- One of two anticlockwise propellers that lift a toy quadcopter. Owners replace them after crashes.
- Datum: top of the driving key, z = 0, on the rotor axis.
- Key: 4.2 mm round at the top and 4.35 mm at the foot, 7.2 mm long, three flats 1.65 mm from the axis at the top and 1.73 mm at the foot. Below it is a 5.6 mm shoulder.
- The key's top takes a 1.4 mm screw, 5 mm long, with a 2.7 mm head.
- Hover: 0.35 N at 4,400 rpm. Full: 0.58 N at 5,700 rpm with 7.1 mN m.
- Neighbouring rotor axes are 158 mm away.
- A motor tower reaches z = −11.2, between 7 and 21 mm from the axis.
- It hits walls, furniture and sometimes fingers.
- 200,000 a year.

Hover power falls as the disc grows, so I go to 135 mm, which leaves 23 mm to a neighbour of the same size. PP bends in a hit where a stiffer plastic would snap, and it is light.

Two blades are enough. Each is about 20 mm wide near the hub and tapers to about 10 mm before the rounded tip. The surface they are cut from slopes 26° at the axis and 18° at the tip, because the outer blade moves faster. Thickness, measured along the rotor axis, is 0.7 to 1.1 mm; square to its faces, the steep trailing edge is about 0.65 mm. Half the full lift, about 42 mm outside the hub, bends a blade most at its root, which is about 9 mm wide and 1 mm thick: 6 × 0.29 × 42 / (9 × 1²) = 8 MPa, well below PP's yield.

The hub is 6.8 mm across and 10.8 mm long. Its pocket has 0.14 mm of play on the key. A 1.2 mm floor rests on the key's top, with the screw's head sunk in a 3.2 mm well above it. The trailing edges stay more than 4 mm above the tower.

Square corners on the leading edges and tips would be too sharp for fingers, as the tips run at 40 m/s at full speed. So each blade is rounded to 0.3 mm, above and below. The rounding runs on along the trailing edge, where the two radii take 0.6 of the 0.65 mm. A hit will still hurt.

The model, in CadQuery:

```python
"""Propeller CCW. Here z = 0 is the top of the hub, 3.8 mm above the top of the driving key."""

from math import radians, tan
import cadquery as cq

PROP_D = 135
HUB_D = 6.8
HUB_L = 10.8
LEADING_EDGE = ((0.5, 3), (6.5, 6), (PROP_D / 2 - 0.1, 5))
TRAILING_EDGE = ((PROP_D / 2 - 0.1, -5), (20, -14.5), (0.5, -2.6))
BLADE_ROOT = ((7, -0.05, 0.8), (-4, -2.7, 1.1), (-15, -10.8, 0.9))  # y, top face, thickness
BLADE_TIP = ((7, -0.1, 0.7), (-4, -1.9, 0.7), (-15, -7.2, 0.75))
EDGE_R = 0.3  # round each blade, above and below, to spare fingers
HUB_WELL, HUB_FLOOR = 2.6, 1.2
KEY_D = 4.2
KEY_FLAT_R = 1.65
KEY_L = 7.2
CCW_FLATS = 3
CLEAR_D = 1.7
WELL_D = 3.2
DRAFT = tan(radians(0.6))


def turned(*points):
    """A solid of revolution about z from its (r, z) outline."""
    return cq.Workplane("XZ").polyline(points).close().revolve(360, (0, 0), (0, 1))


def key(flats, play):
    """The spigot with flats that drives the propeller, down from z = 0."""
    r, flat_r, grow = (KEY_D + play) / 2, KEY_FLAT_R + play / 2, KEY_L * DRAFT
    prism = (
        cq.Workplane("XY")
        .polygon(flats, 2 * flat_r, circumscribed=True)
        .workplane(offset=-KEY_L)
        .polygon(flats, 2 * (flat_r + grow), circumscribed=True)
        .loft(ruled=True)
        .rotate((0, 0, 0), (0, 0, 1), 90)
    )
    return turned((0, 0), (r, 0), (r + grow, -KEY_L), (0, -KEY_L)).intersect(prism)


def blade_sheet():
    """The twisted sheet that a blade is cut from."""
    sheet = cq.Workplane("YZ")
    for x, row in ((0, BLADE_ROOT), (PROP_D / 2 + 1, BLADE_TIP)):
        (y0, z0, t0), (y1, z1, t1), (y2, z2, t2) = row
        sheet = (
            sheet.workplane(offset=x)
            .moveTo(y0, z0)
            .threePointArc((y1, z1), (y2, z2))
            .lineTo(y2, z2 - t2)
            .threePointArc((y1, z1 - t1), (y0, z0 - t0))
            .close()
        )
    return sheet.loft(ruled=True)


def hub_well():
    r, floor = WELL_D / 2, -HUB_WELL - HUB_FLOOR
    return turned(
        (0, 1),
        (r + (HUB_WELL + 1) * DRAFT, 1),
        (r, -HUB_WELL),
        (CLEAR_D / 2, -HUB_WELL),
        (CLEAR_D / 2, floor),
        (0, floor),
    )


def propeller_body():
    """Hub and blades of the anticlockwise hand."""
    outline = (LEADING_EDGE + TRAILING_EDGE)[::-1]
    plan = (
        cq.Sketch()
        .polygon(outline + outline[:1])
        .vertices(">X")
        .fillet(3.2)
        .reset()
        .vertices(cq.selectors.BoxSelector((5, -20, -1), (25, 20, 1)))
        .fillet(3)
        .reset()
    )
    blade = (
        cq.Workplane("XY", origin=(0, 0, 1))
        .placeSketch(plan)
        .extrude(-2 * HUB_L)
        .intersect(blade_sheet())
        .edges("not |Z")
        .filter(lambda e: e.Center().x > 1)  # all but the end inside the hub
        .fillet(EDGE_R)
    )
    r = HUB_D / 2
    return (
        turned((0, 0), (r - 0.6, 0), (r - 0.05, -0.7), (r, -2), (r - 0.25, -HUB_L), (0, -HUB_L))
        .union(blade)
        .union(blade.rotate((0, 0, 0), (0, 0, 1), 180))
        .cut(hub_well())
    )


def make_propeller_ccw():
    return propeller_body().cut(key(CCW_FLATS, 0.14).translate((0, 0, -HUB_WELL - HUB_FLOOR)))


result = make_propeller_ccw()
```
